- Closes one end of a permanent-magnet rotor and gives metal to drill away for balancing.
- The steel shaft's seat is 48.04 mm in diameter. The plate must stay tight on it with the rotor at 150 °C.
- It lies against the ends of the magnets, which reach a radius of 46.2 mm. A glass band wound over them laps 0.5 mm onto the plate.
- It must not carry the magnets' flux from pole to pole.
- The stator's bore is 95 mm; 4,000 rpm.
- Quantity: 12,000 a year, two for each motor.

A plain steel plate would short the magnets' ends, so it has to be non-magnetic. Stainless 304 does that and drills cleanly enough for balancing. The blank is stamped and the bore is then machined, because a punched edge can't hold the fit.

Stainless grows more than the shaft, by about 5 × 10⁻⁶ per degree. From 20 to 150 °C that loosens a 48 mm fit by 0.03 mm. I bore the plate to 47.97 mm, which gives 0.07 mm of interference, so more than half remains when hot.

The outside is 92.4 mm, level with the magnets, so the band's edge lies on a continuous surface.

The thickness is 4 mm. A 6 mm drill with a 118° point, stopped with its tip 3 mm deep, removes 0.40 g, which at a radius of 40 mm corrects 16 g mm without breaking through.

CAD program (build123d, mm):

```python
"""Balance plate."""

from build123d import *

CORE_D = 82
MAGNET_T = 5.2
BALANCE_T, BALANCE_BORE = 4, 47.97  # 48 P7, so that the stainless plates stay tight on a hot rotor
MAGNET_R = CORE_D / 2 + MAGNET_T


def ring_section(bore, outside, start, end, edge=0):
    with BuildSketch(Plane.XZ) as section:
        with Locations(((bore + outside) / 4, (start + end) / 2)):
            Rectangle((outside - bore) / 2, end - start)
        if edge:
            chamfer(section.vertices(), edge)
    return section.sketch


def discs(points, diameter, z=0):
    with BuildSketch(Plane.XY.offset(z)) as circles:
        with Locations(*points):
            Circle(diameter / 2)
    return circles.sketch


bore = BALANCE_BORE
outside = 2 * MAGNET_R
thickness = BALANCE_T
holes = ()
hole = 0
edge = 0

with BuildPart() as part:
    revolve(ring_section(bore, outside, 0, thickness, edge), Axis.Z)
    if holes:
        extrude(discs(holes, hole), thickness, mode=Mode.SUBTRACT)

result = part.part
```
